When a disk drive stops, its heads must leave the disks and rest beside them. This part lifts them by small steel tabs and holds them.

Datum: a parked tab's end, at the height of the machined seat. x points away from the arm's pivot, which lies at (-56.5, 0).

- Disks: 95 mm across, 1.27 thick, centred at (-23.5, 46.7); mid-heights 1.085 mm plus steps of 3.27, five in all.
- Tabs: 0.5 mm wide, two to a disk, facing each other 2.17 mm apart when parked, each pressed toward the disk with 25 mN.
- The parked arm may drift 1.6 degrees; the tabs must not start down before 3 degrees.
- Seat: two 1.6 mm holes, 2 deep, at (2.3, -1.4) and (2.3, -10.2); M2 thread at (3.8, -5.6).
- No lubricant and no wear dust; 1,000,000 a year.

Steel tabs slide here dry at every stop and start, so I mould the part in acetal, which slides well without grease.

One finger stands in line with each disk. It is 2.17 mm thick where the tabs park, and level for 3.3 mm from there. On a 56.5 mm radius that is 3.3 degrees, twice the arm's drift. It then tapers to 1.1 mm, thinner than the disk, so a tab coming off the disk meets a slope and not an edge. The tip ends about 0.4 mm from the disk.

A spine behind the fingers joins all five, 0.6 mm beyond the tabs' ends. One moulding therefore keeps their heights together. The foot is 2 mm thick. Two 1.55 mm pegs place it in the seat's holes, and the screw passes a loose 2.2 mm hole, so it only clamps. The mould opens along the fingers' width; a slide forms the pegs and the screw hole.

The part in CadQuery (millimetres):

```python
"""Ramp. One finger in line with each disk; the lift tabs ride up its tapered end. Two pegs place it, and the screw only holds it down."""

import cadquery as cq


def both_sides(half):
    """Corners from one side of the first axis, closed by their mirror image."""
    return half + [(x, -y) for x, y in reversed(half)]


DISKS = 5
DISK_T = 1.27
SPACER_T = 2
DISK_PITCH = DISK_T + SPACER_T
ARM_T = 0.8
PLATE_T = 0.15
RAMP_HOLE = (3.8, -5.6)
RAMP_SPINE = 0.6
RAMP_FOOT = 2
RAMP_PEGS = [(2.3, -1.4), (2.3, -10.2)]
RAMP_PEG = (1.55, 1.5)
RAMP_SLOPE = (3.3, 4.6, 0.55)  # start, end, and half the finger's thickness there


t, (start, end, half), (d, length) = DISK_PITCH - ARM_T - 2 * PLATE_T, RAMP_SLOPE, RAMP_PEG

ramp = cq.Workplane("XY", origin=(RAMP_SPINE, -2.2, 0)).box(
    2.4 - RAMP_SPINE, end + 2.2, (DISKS - 1) * DISK_PITCH + t, centered=False
)

finger = both_sides([(-2.2, half), (-0.9, t / 2), (start, t / 2), (end, half)])
for k in range(DISKS):
    ramp = ramp.union(
        cq.Workplane("YZ", origin=(RAMP_SPINE, 0, t / 2 + k * DISK_PITCH))
        .polyline(finger)
        .close()
        .extrude(-1.4)
    )

foot = (
    cq.Workplane("XY")
    .polyline([(RAMP_SPINE, -12), (4, -11.8), (6.8, -8), (6.8, -3.8), (2.4, 1), (RAMP_SPINE, 1)])
    .close()
    .extrude(RAMP_FOOT)
    .edges("|Z")
    .edges(cq.selectors.NearestToPointSelector((4, -11.8, RAMP_FOOT / 2)))
    .fillet(1)
    .edges("|Z")
    .edges(">X")
    .fillet(2)
)
pegs = cq.Workplane("XY").pushPoints(RAMP_PEGS).circle(d / 2).extrude(-length)
screw_hole = cq.Workplane("XY").moveTo(*RAMP_HOLE).circle(2.2 / 2).extrude(RAMP_FOOT)

result = ramp.union(foot).union(pegs).cut(screw_hole)
```
